A 15 kg robotic mower is carried by one hand from a handle under its tail. Datum: the underside of the mower's floor, on its middle line; y points forward.

- Four 5.5 mm bolt holes in the floor, at x ±68, y 0 and 19. An 8 mm hole lies between each pair, at y 9.5; one of them passes a lead.
- The hand, in a work glove, needs 100 mm in width and 35 mm in height above the grip.
- A wall stands 58 mm ahead of y 0.
- The ground is 81 mm below the floor. Stay 25 mm clear of it.
- A strip switch, 100 x 10 x 8.5 mm with its long edges rounded to 2.5 mm, must close whenever a hand takes the grip.
- Load: 150 N toward the rear, when the mower hangs from the hand.
- Wet grass and dirt; 10,000 a year.

One moulding in PA6-GF30 does the whole job: a bar on two hollow legs, with 3 mm walls, open underneath. The opening lets the core draw straight out. It also holds the strip switch, which stands 1.5 mm below the bar's edges, where the fingers curl round and press it. Its lead climbs inside a leg, and the bolts go up inside the legs too.

The legs leave 117 mm between them and the bar's top lies 41 mm under the floor, so a gloved hand fits. The bar's underside is 30 mm above the ground.

The bar is 18 mm wide and 10 mm high, with its upper edges rounded to 6 mm for the palm. With 150 N in the middle of a 136 mm span, taken as free at its ends, the bending moment is 150 x 136/4 = 5,100 N mm. Over a section modulus of about 320 mm³ that gives 16 MPa, which is low for this material.

The part in CadQuery (millimetres):

```python
"""Handle. A bar on two hollow legs, open underneath, where the grip switch lies; z = 0 is its underside."""

import cadquery as cq


def both(points):
    """The points and their mirror images across the mower's middle."""
    return [(side * x, *rest) for x, *rest in points for side in (-1, 1)]


WALL = 3
CLEAR = {3: 3.4, 4: 4.5, 5: 5.5}
TRAY_Z = 81
HANDLE_X, HANDLE_Z, HANDLE_BAR, HANDLE_D = 68, 30, 10, 19  # 117 clear between the legs, 41 under the floor and 49 from the wall ahead
HANDLE_BOLT_PITCH = 19
HANDLE_LEAD_HOLE = 8


def handle_holes():
    """Two bolts in each leg, and the holes between them, of which one passes the grip switch's lead."""
    row = lambda *steps: both([(HANDLE_X, k * HANDLE_BOLT_PITCH / 2) for k in steps])
    return row(0, 2), row(1)


def handle_body(wall):
    """The handle's outside, or with a wall its room."""
    bar_width = HANDLE_D - 1 - 2 * wall
    leg_width = HANDLE_D + 0.6 - 2 * wall
    bar = (
        cq.Workplane("XY")
        .slot2D(2 * HANDLE_X + bar_width, bar_width)
        .extrude(HANDLE_BAR - wall, taper=2)
        .faces(">Z")
        .edges()
        .fillet(6 - wall)
    )
    legs = (
        cq.Workplane("XY")
        .pushPoints(handle_holes()[1])
        .slot2D(HANDLE_BOLT_PITCH + leg_width, leg_width, 90)
        .extrude(TRAY_Z - HANDLE_Z - wall, taper=1.45)
    )
    return bar.union(legs)


handle = handle_body(0).cut(handle_body(WALL))
for places, d in zip(handle_holes(), (CLEAR[5], HANDLE_LEAD_HOLE)):
    handle = handle.cut(
        cq.Workplane("XY", origin=(0, 0, TRAY_Z - HANDLE_Z))
        .pushPoints(places)
        .circle(d / 2)
        .extrude(-(WALL + 1))
    )

result = handle
```
